A folding arm of a toy quadcopter has to spring open and stay there against its own weight, about 4 g at 27 mm from the hinge, with a reserve of two. The spring sits on the arm's 1.2 mm hinge pin, between two cheeks 5.2 mm apart. From the pin's axis with the arm open, one end can bear on a fixed ledge wall 2.1 mm inward and 4.0 mm down, and the other under the arm's skin 6.8 mm outward and 5.0 mm up. The arm folds through 86° and may be stored folded for months, so the spring must not take a set. Four go into each product, 240,000 a year.

The arm's weight asks for 4 g x 27 mm = 1.1 N·mm, so the open torque should be a little over 2 N·mm. A torsion spring coiled from steel wire fits on the pin itself.

The wire is 0.35 mm, and under the open arm its coil has a mean diameter of 3.2 mm and just over five turns. At a pitch of 0.44 mm the coil is 2.6 mm wide, which fits between the cheeks. With the legs counted in, the rate is about 2.7 N·mm per radian. The spring is coiled with 50° of preload, so it gives 2.4 N·mm open and 6.5 N·mm folded. The model shows it loaded, under the open arm, with 1,845° of coil. It must be coiled to 1,795°, just under five turns, at a mean diameter of 3.3 mm, with the arm leg 50° further the way the arm opens; made as drawn, it would give no torque open.

Folded, the wire bears about 1,700 N/mm² with the curvature counted, under 0.7 of the strength of high-tensile spring wire, so it stays elastic in storage. Both legs are straight, 3.8 mm to the ledge and 8.4 mm to the arm, and run square to the pin.

The model, in CadQuery:

```python
"""Arm spring, drawn loaded as it sits under the open arm; free, it is wound 50 degrees less."""

import math
import cadquery as cq

EGG_R, EGG_H = 25, 32  # half axes of the skin
WALL = 0.95
CAP_Z = 22  # cap seam
HINGE_R, SWING = 15.4, 86
PIN_D = 1.2
LEDGE_R = 13.2
WIRE_D = 0.35
COIL_D = 3.2
COIL_TURNS = 5
COIL_PITCH = 0.44
COIL_SHIFT = (0.42, -0.7)  # the legs push the coil against the pin
LEG_ON_ARM, LEG_ON_TRAY = 15, 17.4  # heights at which the legs bear
HINGE_Z = CAP_Z - PIN_D / 2


def on_ellipse(z, r=EGG_R, h=EGG_H):
    return r * math.sqrt(1 - (z / h) ** 2)


def opened():
    """Swings an arm from folded to open."""
    return (
        cq.Location((HINGE_R, 0, HINGE_Z))
        * cq.Location((0, 0, 0), (0, 1, 0), -SWING)
        * cq.Location((-HINGE_R, 0, -HINGE_Z))
    )


def spring_path():
    """The arm spring in the open arm's plane: coil centre, heading in, the angle wound, and the lengths of the tray leg and the arm leg."""
    centre, r = cq.Vector(HINGE_R + COIL_SHIFT[0], 0, HINGE_Z + COIL_SHIFT[1]), COIL_D / 2
    inset = WALL + WIRE_D / 2
    bearing = cq.Location((on_ellipse(LEG_ON_ARM, EGG_R - inset, EGG_H - inset), 0, LEG_ON_ARM))
    on_arm = cq.Vector(*(opened() * bearing).toTuple()[0])
    on_tray = cq.Vector(LEDGE_R + WIRE_D / 2 - 0.04, 0, LEG_ON_TRAY)
    come, go = centre - on_tray, on_arm - centre
    heading_in = math.degrees(math.atan2(come.z, come.x) + math.asin(r / come.Length))
    heading_out = math.degrees(math.atan2(go.z, go.x) - math.asin(r / go.Length))
    legs = [round(math.sqrt(v.Length ** 2 - r ** 2), 1) for v in (come, go)]
    return centre, round(heading_in), 360 * COIL_TURNS + round(heading_in - heading_out), legs


def spring_wire():
    """Centre line of the arm spring about its own axis, z: tray leg, coil, arm leg."""
    _, _, wound, (tray_length, arm_length) = spring_path()
    height = COIL_PITCH * wound / 360
    coil = cq.Wire.makeHelix(
        COIL_PITCH, height, COIL_D / 2, center=cq.Vector(0, 0, -height / 2), lefthand=True
    ).Edges()[0]

    def leg(root, heading, length):  # each leg leaves the pitch and runs square to the axis
        square = cq.Vector(heading.x, heading.y, 0).normalized()
        knee = root + (heading + square) * 0.25
        return knee, knee + square * (length - 0.5)

    root, heading = coil.positionAt(0), coil.tangentAt(0) * -1
    knee, tip = leg(root, heading, tray_length)
    tray_leg = [cq.Edge.makeLine(tip, knee), cq.Edge.makeTangentArc(knee, knee - tip, root)]

    root, heading = coil.positionAt(1), coil.tangentAt(1)
    knee, tip = leg(root, heading, arm_length)
    arm_leg = [cq.Edge.makeTangentArc(root, heading, knee), cq.Edge.makeLine(knee, tip)]
    return tray_leg, coil, arm_leg


tray_leg, coil, arm_leg = spring_wire()
halves = 2 * COIL_TURNS
cuts = [coil.paramAt(k / halves) for k in range(halves + 1)]
path = cq.Wire.assembleEdges(
    [*tray_leg, *[coil.trim(a, b) for a, b in zip(cuts, cuts[1:])], *arm_leg]
)
start = cq.Plane(tray_leg[0].startPoint(), cq.Vector(0, 0, 1), tray_leg[0].tangentAt(0))
spring = cq.Workplane(start).circle(WIRE_D / 2).sweep(path, transition="transformed")

result = spring
```
